On a robot tool coupling, this pin disables hand release: raised, it stops a locking slide from being pushed in; pressed down, it frees it.

Datum: middle of its seat's floor, x outward, z up.
- Seat: oblong, 8 mm along y, 5.6 mm along x, open at z 9.7.
- Slide above: underside z 9.8. It has a 5 mm round pocket centred at (−1.4, 0), ceiling z 10.55.
- A cone-point M2.5 screw (90° point) comes from +x at z 1.8. Tight, it must hold the pin down.
- A 1.8 mm spring lifts the pin with about 1 N and needs 4.7 mm of length when low.
- A station fork slides along y, from either end, outside x = 1 and above z 4.2. It must press the pin down 1.2 mm.
- Hand force on the slide: 100 N.
- 2,000 pieces a year.

The pin must not turn, or the screw would miss it, so its foot is oblong like the seat: 7.88 × 5.48 mm, with 0.06 mm of play all round.

A 3.4 mm round nose reaches z = 9.35 when low, clear of the slide. Raised by 1.2 mm it stands 0.75 mm in the pocket. The slide then moves 0.3 mm before the pocket's wall meets the nose; 100 N shears it at only 11 MPa.

On the outer side the pin is cut down to a cam. Its top is level with the fork's path at z = 4.2 when low, and it falls away at 25° to both sides, so the fork can enter from either end and press the pin down.

The screw's countersink sits 0.1 mm above the screw's axis, so the point draws the pin down onto its floor. The spring stands in a 2 mm hole under the nose.

Fork and screw both rub on it, so it is stainless 420, milled from flat bar and hardened.

The part in OpenSCAD (millimetres):

```openscad
// Blocking pin. Rises into the slide once its mode screw is loosened; the station's fork then rides over its cam and frees the lock.

$fn = 96;
eps = 0.01;

LEAD = 0.3;  // chamfer on the mouths of holes
GROOVE_Z = 5;
BLOCKER_Z = 0.8;
BLOCKER_SEAT = [8, 5.6];  // oblong, so that the pin cannot turn
BLOCKER_PLAY = 0.06;
BLOCKER_L = 9.35;
BLOCKER_FACE = 0.9;  // from its middle: above the cam it lies behind the groove's floor
CAM_TOP = 1.2;  // width of the cam's top, flush with the groove when low
CAM_ANGLE = 25;  // its slope to both sides
NOSE_X = -0.9;  // enters the slide; the spring stands under it
NOSE_D = 3.4;
NOSE_H = 1.3;
NOSE_EDGE = 0.15;
BLOCKER_HOLLOW = [2, 4.7];  // diameter, depth
MODE_Z = 2.6;
MODE_SINK_D = 3.4;  // countersink in the pin
MODE_OFFSET = 0.1;  // above the screw's axis: the point draws the pin down

// The blocking pin's seat about its own middle, or with play the pin.
module blocker_plan(play = 0) {
    length = BLOCKER_SEAT[0] - 2 * play;
    width = BLOCKER_SEAT[1] - 2 * play;
    hull()
        for (side = [-1, 1])
            translate([0, side * (length - width) / 2])
                circle(d = width);
}

// The air above the cam, in front of the blocking pin's face.
module blocker_cam() {
    top = GROOVE_Z - BLOCKER_Z;
    reach = BLOCKER_SEAT[0] / 2 + 1;
    low = top - (reach - CAM_TOP / 2) * tan(CAM_ANGLE);
    translate([BLOCKER_FACE, 0, 0])
        rotate([90, 0, 90])
            linear_extrude(BLOCKER_SEAT[1])
                polygon([
                    [-reach, low], [-CAM_TOP / 2, top], [CAM_TOP / 2, top], [reach, low],
                    [reach, BLOCKER_L], [-reach, BLOCKER_L]
                ]);
}

module nose() {
    r = NOSE_D / 2;
    translate([NOSE_X, 0, 0])
        rotate_extrude()
            polygon([
                [0, 0], [r, 0], [r, BLOCKER_L - NOSE_EDGE],
                [r - NOSE_EDGE, BLOCKER_L], [0, BLOCKER_L]
            ]);
}

// The countersink in the blocking pin.
module mode_sink() {
    r = MODE_SINK_D / 2 + eps;
    translate([BLOCKER_SEAT[1] / 2 - BLOCKER_PLAY + eps, 0, MODE_Z + MODE_OFFSET - BLOCKER_Z])
        rotate([0, -90, 0])
            cylinder(h = r, r1 = r, r2 = 0);
}

// The spring's hole, up from the pin's foot.
module hollow() {
    r = BLOCKER_HOLLOW[0] / 2;
    depth = BLOCKER_HOLLOW[1];
    translate([NOSE_X, 0, 0])
        rotate_extrude()
            polygon([
                [0, -eps], [r + LEAD + eps, -eps], [r, LEAD], [r, depth], [0, depth]
            ]);
}

difference() {
    union() {
        linear_extrude(BLOCKER_L - NOSE_H)
            blocker_plan(BLOCKER_PLAY);
        nose();
    }
    blocker_cam();
    mode_sink();
    hollow();
}
```
